An industrial robot's base carries a junction box for its tool's supply cable. This part holds the box clear of the base.

Datum: the midpoint between two M6 screws on the base's vertical cover, 110 mm apart one above the other.

- The box stands upright, its underside 144 mm above the datum.
- Two M6 threads in its underside lie 79 and 159 mm out from the cover, in the vertical plane through the datum. Their screws enter from below.
- The box measures 130 × 120 × 112 mm and weighs 0.45 kg.
- Someone may lean on it: allow 200 N downward at its middle, 119 mm out.
- Cable fittings on the cover begin 49 mm to one side of the datum.
- Indoor factory floor with chips and dust.
- 3,000 a year.

The box needs a level shelf and the cover offers two screws in a vertical line, so one L-shaped strip does both jobs. It is laser-cut from 5 mm mild steel S235, bent once and powder coated.

The strip is 50 mm wide, which keeps it 24 mm from the cable fittings. Its upright leg runs from 68 mm below the datum to the shelf, whose top is at 144 mm. The shelf reaches 180 mm out, 21 mm past the outer box screw. All four holes are 6.6 mm, for M6.

A push of 200 N at 119 mm gives 23.8 N m. The weakest section is at the upper cover screw: (50 − 6.6) × 5² / 6 = 181 mm³, so 132 MPa against a yield of 235. The bend has an inside radius of 5 mm, one thickness.

The model, in OpenSCAD:

```openscad
// Box bracket. The origin is the datum, on the cover's outer face; x points up and z out from the cover.

$fn = 96;

eps = 0.01;

CLEARANCE = 6.6;  // M6
SHEET_CORNER = 5;
BASE_HALF = 305;
PANEL = 4;
PANEL_BOLTS = 110;  // spacing of the feet's bolts

// path: corners, in x and z, of the face that lies on the cover and carries the box
thickness = 5;
width = 50;
path = [[-68, 0], [144, 0], [144, 180]];

BOX_AT = 428 - (BASE_HALF + PANEL);  // height of the box's centre above the cover
BOX_BOLTS = [-40, 40];

function arc(centre, r, from, to, steps = 24) =
    [for (i = [0:steps]) let (a = from + (to - from) * i / steps) centre + r * [cos(a), sin(a)]];

// What a rounded corner leaves of its square, through the sheet.
module corner_cut() {
    linear_extrude(thickness + 2 * eps)
        difference() {
            square(SHEET_CORNER + eps);
            circle(SHEET_CORNER);
        }
}

// A strip bent along its path with an inside radius of one thickness; the metal lies to the left of the path.
module fold() {
    bend = path[1] + 2 * thickness * [-1, 1];
    difference() {
        rotate([90, 0, 0])
            linear_extrude(width, center = true)
                polygon(concat(
                    [path[0]],
                    arc(bend, 2 * thickness, -90, 0),
                    [path[2], path[2] - [thickness, 0]],
                    arc(bend, thickness, 0, -90),
                    [path[0] + [0, thickness]]
                ));
        for (side = [0, 1])
            mirror([0, side, 0]) {
                translate([path[0].x + SHEET_CORNER, width / 2 - SHEET_CORNER, -eps])
                    rotate(90)
                        corner_cut();
                translate([path[2].x + eps, width / 2 - SHEET_CORNER, path[2].y - SHEET_CORNER])
                    rotate([0, -90, 0])
                        corner_cut();
            }
    }
}

module clear() {
    translate([0, 0, -eps])
        cylinder(d = CLEARANCE, h = thickness + 2 * eps);
}

difference() {
    fold();

    // feet
    for (x = [-PANEL_BOLTS / 2, PANEL_BOLTS / 2])
        translate([x, 0, 0])
            clear();

    // box
    for (z = BOX_BOLTS)
        translate([path[1].x, 0, BOX_AT + z])
            rotate([0, -90, 0])
                clear();
}
```
